At the tail of a belt conveyor the roller turns on a fixed axle, which is drawn outward to stretch the belt. This part guides one end of the axle and takes the pull of its M8 tensioning screw.

Datum: the end of the side rail, at mid-height, and the plane of its inner face.
- Rail 30 thick, 70 high; slots for M6 nuts in the inner face, 18 above and below the middle.
- The axle's centre must travel from 45 to 70 beyond the rail's end.
- The axle's end is 16.9 round with two flats 13.8 apart, above and below. It reaches 18.3 outward of the plane, and has an M8 cross thread 10 outward.
- The roller's end face is 6 inward of the plane.
- Belt pull 300 N on this end, toward the rail.
- The M8 × 55 screw has a head 13 × 8. It is turned from the conveyor's end, must not fall out when slack, and must be lockable from above.
- Nothing beyond 110 from the rail's end. Yearly need: 12.

The axle must slide but not turn, so its flats run in a closed pocket 14 high and 42 long: 16.9 of axle plus 25 of travel. The pocket is 18.5 deep from the inner plane, which leaves 11.5 mm of outer wall and hides the axle.

The tensioning screw passes through an 8.2 hole in the nose. Its head bears on a seat 13.5 mm from the pocket, in a 14 mm counterbore. A groove just behind the head takes a retaining ring, so the screw stays in when the belt is slack. An M6 hole from the top meets the screw between seat and pocket, for a lock screw.

The block butts on the rail's end, so the belt's pull goes straight into the rail. A 5 mm tongue with four M6 holes laps the inner face.

Pocket, cross holes and faces suit milling from 6061-T6 bar, anodised afterwards.

The model, in CadQuery:

```python
"""Far tail block."""

import cadquery as cq

GRID = 30
LENGTH = 1500
RAIL_H = 70
RAIL_X0 = -645
RAIL_SLOT = 18
NOSE_X = (LENGTH - RAIL_H) / 2
TAKE_UP = 25
TONGUE_T, TONGUE_H, TONGUE_L, TONGUE_HOLES = 5, 56, 50, (13, 38)
BEARING_BORE = 17
CIRCLIP_SLOT = 1.1
AXLE_FLAT, POCKET_DEEP, TAKE_UP_Y, TAKE_UP_SEAT = 14, 18.5, 10, -22
TAKE_UP_HOLE = 8.2
TAKE_UP_SINK = 14
KEEPER_GROOVE, KEEPER_OFF = 14.6, 8.1
PINCH_X, PINCH_SINK = -15, 8
PINCH_FLOOR = 18
CLEAR = {3: 3.4, 4: 4.5, 5: 5.5, 6: 6.6, 8: 9}


def round_nosed(high, end, thick):
    return (
        cq.Workplane("XZ")
        .moveTo(0, high / 2)
        .lineTo(end, high / 2)
        .lineTo(end, -high / 2)
        .lineTo(0, -high / 2)
        .threePointArc((-high / 2, 0), (0, high / 2))
        .close()
        .extrude(-thick)
    )


def end_block(rail_end):
    """A round nose about the origin that butts on the rail at x = rail_end, with a tongue that laps the rail's inner face, y = 0."""
    block = round_nosed(RAIL_H, rail_end, GRID)
    tongue = round_nosed(TONGUE_H, rail_end + TONGUE_L, -TONGUE_T)
    holes = (
        cq.Workplane("XZ")
        .pushPoints([(rail_end + x, z) for x in TONGUE_HOLES for z in (-RAIL_SLOT, RAIL_SLOT)])
        .circle(CLEAR[6] / 2)
        .extrude(TONGUE_T)
    )
    return block.union(tongue).cut(holes)


def bore_x(d, x, depth):
    """A cutter along the take-up screw, from x towards the nose."""
    return cq.Workplane("YZ", origin=(x, TAKE_UP_Y, 0)).circle(d / 2).extrude(-depth)


pocket = (
    cq.Workplane("XZ", origin=(TAKE_UP / 2, POCKET_DEEP, 0))
    .rect(TAKE_UP + BEARING_BORE, AXLE_FLAT)
    .extrude(POCKET_DEEP + TONGUE_T)
    .edges("|Y")
    .fillet(4.2)
)
pinch = cq.Workplane("XY", origin=(PINCH_X, TAKE_UP_Y, PINCH_FLOOR))

result = (
    end_block(RAIL_X0 + NOSE_X)
    .cut(pocket)
    .cut(bore_x(TAKE_UP_HOLE, 0, RAIL_H / 2))
    .cut(bore_x(TAKE_UP_SINK, TAKE_UP_SEAT, RAIL_H / 2))
    .cut(bore_x(KEEPER_GROOVE, TAKE_UP_SEAT - KEEPER_OFF, CIRCLIP_SLOT))
    .cut(pinch.circle(PINCH_SINK / 2).extrude(RAIL_H / 2))
    .cut(pinch.circle(6 / 2).extrude(-PINCH_FLOOR, combine=False))
)
```
